A removable side panel for a generator, covering the battery and alternator and carrying the battery's charge regulator.

Heights are from the ground, widths from the panel's own centreline.

- Frame: lower rail with its top at 138, middle rail with its underside at 554, outer faces in one plane
- Screws: 5.5 mm tapping, at ±167, heights 124 and 566; their holes may be off by 0.7 mm
- Regulator: 116 wide, 80 high, 28 deep, 0.38 kg, on the inner face, centred at height 495, with four M6 threads at 100 x 64 mm
- At least 100 cm² of air openings, none passing a 12.5 mm ball
- A knee leaning on the middle: 200 N
- Rain and sun; 400 a year

Flat 1.5 mm sheet would be too soft: as a beam over the 442 mm between screws, 200 N bows it by about 17 mm. An 18 mm lip along each upright edge raises the second moment of area from 100 to about 4,900 mm⁴, and the bow along the lips falls to about 0.4 mm. The knee lands midway between them, though, and there the flat sheet still dips: as a plate of 354 by 442 mm held at its four edges, by up to about 5 mm. That does no harm, as the battery stands 72 mm behind the sheet. The lips run from 146 to 552 mm, so they drop between the two rails while the sheet lies flat on them.

The panel is DC01, laser cut, folded twice and powder coated. The 7 mm screw holes give the 5.5 mm screws 0.75 mm each way.

Air passes through 128 square holes of 10 mm, set as diamonds: 128 cm², and a 12.5 mm ball stays out. They are grouped in four fields near the edges, which leaves the middle solid for the regulator. Its four bolts pass through short upright slots.

The model, in FreeCAD:

```python
"""Near guard."""

import math

import FreeCAD as App
import Part
from FreeCAD import Vector

RAIL_Z = 124
SHEET = 1.5
M6_CLEAR = 7
VENT, VENT_PITCH, CORNER = 10, 18.4, 5
GUARD_W = 354
GUARD_Z = (115, 576)
GUARD_LIP = 18
GUARD_SCREW_X, GUARD_SCREW_Z, GUARD_LIP_Z = 167, (RAIL_Z, 566), (146, 552)
GUARD_VENT_X, GUARD_VENT_Z = 121, (284, 490)
REGULATOR_Z, REGULATOR_HOLES = 495, (100, 64)  # four bolts in the near guard
SIDES = (-1, 1)


def vent_field(at, columns, rows):
    """A field of diamonds, with a second grid between the first."""
    r = VENT / math.sqrt(2)
    corners = [Vector(r, 0, 0), Vector(0, r, 0), Vector(-r, 0, 0), Vector(0, -r, 0)]
    wire = Part.makePolygon(corners + corners[:1])
    diamond = Part.Face(wire).extrude(Vector(0, 0, SHEET))
    diamonds = []
    for k in (0, 1):
        for i in range(columns - k):
            for j in range(rows - k):
                dx = (i - (columns - k - 1) / 2) * VENT_PITCH
                dy = (j - (rows - k - 1) / 2) * VENT_PITCH
                diamonds.append(diamond.translated(at + Vector(dx, dy, 0)))
    return Part.makeCompound(diamonds)


# A vented sheet: its outer face lies on z = 0, and y is the height above the floor.
sheet = Part.makeBox(
    GUARD_W, GUARD_Z[1] - GUARD_Z[0], SHEET, Vector(-GUARD_W / 2, GUARD_Z[0], 0)
)
upright = [e for e in sheet.Edges if abs(e.tangentAt(e.FirstParameter).z) > 0.99]
sheet = sheet.makeFillet(CORNER, upright)

screws = [
    Part.makeCylinder(M6_CLEAR / 2, SHEET, Vector(k * GUARD_SCREW_X, z, 0))
    for k in SIDES
    for z in GUARD_SCREW_Z
]

r, h = M6_CLEAR / 2, 6 / 2
outline = Part.Wire([
    Part.LineSegment(Vector(r, -h, 0), Vector(r, h, 0)).toShape(),
    Part.Arc(Vector(r, h, 0), Vector(0, h + r, 0), Vector(-r, h, 0)).toShape(),
    Part.LineSegment(Vector(-r, h, 0), Vector(-r, -h, 0)).toShape(),
    Part.Arc(Vector(-r, -h, 0), Vector(0, -h - r, 0), Vector(r, -h, 0)).toShape(),
])
slot = Part.Face(outline).extrude(Vector(0, 0, SHEET))
slots = [
    slot.translated(
        Vector(i * REGULATOR_HOLES[0] / 2, REGULATOR_Z + 3 + j * REGULATOR_HOLES[1] / 2, 0)
    )
    for i in SIDES
    for j in SIDES
]

x, (low, high) = GUARD_W / 2, GUARD_LIP_Z


def bend(radius):
    """A quarter turn from the sheet up into the flange."""
    d = radius * math.sqrt(0.5)
    return Part.Arc(
        Vector(x, low, 2 * SHEET - radius),
        Vector(x + d, low, 2 * SHEET - d),
        Vector(x + radius, low, 2 * SHEET),
    ).toShape()


# A flange folded up from the edge of the sheet
root = Part.makePolygon([
    Vector(x, low, SHEET),
    Vector(x - SHEET, low, SHEET),
    Vector(x - SHEET, low, 0),
    Vector(x, low, 0),
])
lip = Part.makePolygon([
    Vector(x + 2 * SHEET, low, 2 * SHEET),
    Vector(x + 2 * SHEET, low, GUARD_LIP),
    Vector(x + SHEET, low, GUARD_LIP),
    Vector(x + SHEET, low, 2 * SHEET),
])
profile = Part.Wire([root, bend(2 * SHEET), lip, bend(SHEET)])
flange = Part.Face(profile).extrude(Vector(0, high - low, 0))

result = sheet.cut(Part.makeCompound(screws + slots))
result = result.multiFuse([flange, flange.mirror(Vector(0, 0, 0), Vector(1, 0, 0))])
result = result.removeSplitter()

for k in SIDES:
    for z in GUARD_VENT_Z:
        result = result.cut(vent_field(Vector(k * GUARD_VENT_X, z, 0), 4, 5))

Part.show(result)
```
